Rear wall and ends of a drive box, 248 mm wide, 104 deep, 160 high between floor and lid; 150 a year. From the rear wall's lower middle (x, z) it carries: board standoffs, M3, x −102, −5, 102, z 99.5, 135.5; a power supply, M3, x −89, −15, z 15, 77; M3 nuts for sockets, x 7.85, 36.15, 46.75, 85.25, z 73, and a guard, x −79, 71, z 99; socket bodies 11.8 × 8 at (22, 73) and 16.8 × 8 at (66, 73); an M5 nut (64, 43); M4 earth studs (45, 32), (20, 32), (−110, 32). Floor and lid take M3 at x ±115, 42 mm ahead of the rear face. A heat sink, its base reaching 82 mm ahead, takes M3 through the ends, 78 mm ahead, z 20, 140. Air must pass, fingers not.

One folded sheet can be three walls and leave the front open for the heat sink. I use 1.5 mm DC01, laser-cut and bent with a 1.5 mm inside radius, then powder-coated, with all threads and the wall round each earth stud masked: paint there would break the earth path. Steel of that thickness gives pressed-in nuts, studs and standoffs a firm grip, so the rear wall can carry board, sockets and guard without loose nuts inside. The power supply has threads of its own and needs only plain holes.

The ends run 83 mm forward, 1 mm past the heat sink's base, and screw into it. Each end has a tab folded in at top and bottom, 36 mm long and reaching 16 mm in, with a 4.2 mm hole for a pressed nut. Floor and lid screw to these. Notches 2 mm wide beside each tab keep the bend from tearing the end wall.

Twenty slots of 56 × 3 mm in each end let air through, too narrow for a finger. The two socket windows are 0.8 mm larger than what passes them.

The part in CadQuery (millimetres):

```python
"""Box shell. Its origin is at the lower edge, in the middle of the box's plan, 52 ahead of the rear face; y runs to the rear.
The constants give heights on the rear wall from the floor's underside, 3 lower; FLOOR_T is taken off below."""

import cadquery as cq

LEAD_IN = 0.5
CLEARANCE = {3: 3.4, 4: 4.5, 5: 5.5, 6: 6.6, 10: 11}
BOX_L, BOX_W, BOX_H = 248, 104, 165
FLOOR_T = 3
PANEL_T = 2
SHELL_T = 1.5
SHELL_BEND = 1.5
SHELL_FRONT = -31  # the ends reach forward to the heat sink's base
TAB_L, TAB_W, TAB_Y, TAB_SCREW_X = 36, 16, 10, 115
VENTS, VENT_PITCH, VENT, VENT_Y = 20, 7, (56, 3), 14
FIN_H = 22
SINK_T = 8
SINK_SCREW_Z = (20, 140)
CLINCH_HOLE = 4.2
BOARD_TOP = 161
CONTROL_BOARD = (216, 65)
CONTROL_HOLES = [(x, y) for x in (-102, -5, 102) for y in (-26, 10)]
CUT_OUT_PLAY = 0.8
SUPPLY_AT = (-52, 49)
SUPPLY_HOLES = (74, 62)
RESISTOR_POLES, THERMOSTAT_POLES = (2, 7.62, 30.5), (2, 5.08, 20.3)  # the two sockets in the rear wall: number of poles, pitch, width
WALL_SOCKETS, WALL_SOCKET_Z = ((66, RESISTOR_POLES), (22, THERMOSTAT_POLES)), 76
WALL_SOCKET_EAR, WALL_SOCKET_TAIL = (8, 2), (1.6, 8, 8)  # each ear, and what passes the wall: wider than its poles by, high, deep
WALL_CLIP_AT, WALL_CLIP_HOLE = (76, 46), 6.4  # the P-clip of the resistor's lead, and the hole of its clinch nut
GUARD_X = -4
GUARD_H = 94
GUARD_SCREWS = 150
GUARD_SCREW_OUT = 8
EARTH_AT = ((45, 35), (20, 35))
BOND_AT = (-110, 35)
CLAMP_REACH = 12
SINK_L, SINK_H = BOX_L - 2 * SHELL_T, BOX_H - FLOOR_T - PANEL_T
SINK_Y = -BOX_W / 2 + FIN_H + SINK_T  # its flat back
SINK_MIDDLE = SINK_Y - SINK_T / 2
WALL_Y = BOX_W / 2 - SHELL_T
CONTROL_Z = BOARD_TOP - CONTROL_BOARD[1] / 2
CONTROL_SCREWS = [(x, CONTROL_Z + y) for x, y in CONTROL_HOLES]
SUPPLY_SCREWS = [(SUPPLY_AT[0] + a * SUPPLY_HOLES[0] / 2, SUPPLY_AT[1] + b * SUPPLY_HOLES[1] / 2) for a in (-1, 1) for b in (-1, 1)]
WALL_SOCKET_SCREWS = [(x + a * (width + WALL_SOCKET_EAR[0]) / 2, WALL_SOCKET_Z) for x, (_, _, width) in WALL_SOCKETS for a in (-1, 1)]
WALL_CLIP_SCREW = (WALL_CLIP_AT[0] - CLAMP_REACH, WALL_CLIP_AT[1])
GUARD_WALL_SCREWS = [(GUARD_X + a * GUARD_SCREWS / 2, GUARD_H + GUARD_SCREW_OUT) for a in (-1, 1)]


def wall_socket_tail(poles, pitch):
    return poles * pitch + WALL_SOCKET_TAIL[0], *WALL_SOCKET_TAIL[1:]


SHELL_HOLES = [(x, z - FLOOR_T, d) for d, places in ((CLINCH_HOLE, CONTROL_SCREWS + WALL_SOCKET_SCREWS + GUARD_WALL_SCREWS), (WALL_CLIP_HOLE, [WALL_CLIP_SCREW]),
                                                     (4, (*EARTH_AT, BOND_AT)), (CLEARANCE[3], SUPPLY_SCREWS)) for x, z in places]  # in the rear wall: x, z, diameter
SHELL_WINDOWS = [(x, WALL_SOCKET_Z - FLOOR_T, *[size + CUT_OUT_PLAY for size in wall_socket_tail(*poles[:2])[:2]]) for x, poles in WALL_SOCKETS]
NOTCH_W, NOTCH_DEEP = 2, 4  # bend reliefs beside the tabs


def rounded_rect(width, height, radius):
    return cq.Sketch().rect(width, height).vertices().fillet(radius)


outer = SHELL_BEND + SHELL_T
shell = (
    cq.Workplane("XY")
    .placeSketch(rounded_rect(BOX_L, BOX_W, outer))
    .extrude(SINK_H)
    .cut(cq.Workplane("XY").placeSketch(rounded_rect(SINK_L, 2 * WALL_Y, SHELL_BEND)).extrude(SINK_H))
    .cut(cq.Workplane("XY", origin=(0, SHELL_FRONT - BOX_W / 2, SINK_H / 2)).box(2 * BOX_L, BOX_W, 2 * SINK_H))
)
for z in (0, SINK_H):
    shell = shell.cut(cq.Workplane("XY", origin=(0, TAB_Y, z)).box(2 * BOX_L, TAB_L + 2 * NOTCH_W, 2 * NOTCH_DEEP))

# four tabs, folded in from the ends
tab_plane = cq.Workplane("XZ", origin=(0, TAB_Y, SINK_H / 2))
tabs = (
    tab_plane.placeSketch(rounded_rect(BOX_L, SINK_H, outer))
    .extrude(TAB_L / 2, both=True)
    .cut(tab_plane.placeSketch(rounded_rect(SINK_L, SINK_H - 2 * SHELL_T, SHELL_BEND)).extrude(TAB_L, both=True))
    .cut(tab_plane.box(BOX_L - 2 * TAB_W, 2 * SINK_H, 2 * TAB_L, combine=False))
)
tab_holes = cq.Workplane("XY").pushPoints([(-TAB_SCREW_X, TAB_Y), (TAB_SCREW_X, TAB_Y)]).circle(CLINCH_HOLE / 2).extrude(SINK_H)
shell = shell.union(tabs).cut(tab_holes)

vents = (
    cq.Workplane("YZ", origin=(0, VENT_Y, SINK_H / 2))
    .rarray(1, VENT_PITCH, 1, VENTS)
    .slot2D(*VENT)
    .extrude(BOX_L, both=True)
)
sink_holes = (
    cq.Workplane("YZ")
    .pushPoints([(SINK_MIDDLE, z) for z in SINK_SCREW_Z])
    .circle(CLEARANCE[3] / 2)
    .extrude(BOX_L, both=True)
)
shell = shell.cut(vents).cut(sink_holes)

wall_holes = cq.Workplane("XZ")
for x, z, d in SHELL_HOLES:
    wall_holes = wall_holes.moveTo(x, z).circle(d / 2)
shell = shell.cut(wall_holes.extrude(-BOX_W))
for x, z, width, high in SHELL_WINDOWS:
    shell = shell.cut(cq.Workplane("XZ", origin=(x, 0, z)).placeSketch(rounded_rect(width, high, LEAD_IN)).extrude(-BOX_W))

result = shell
```
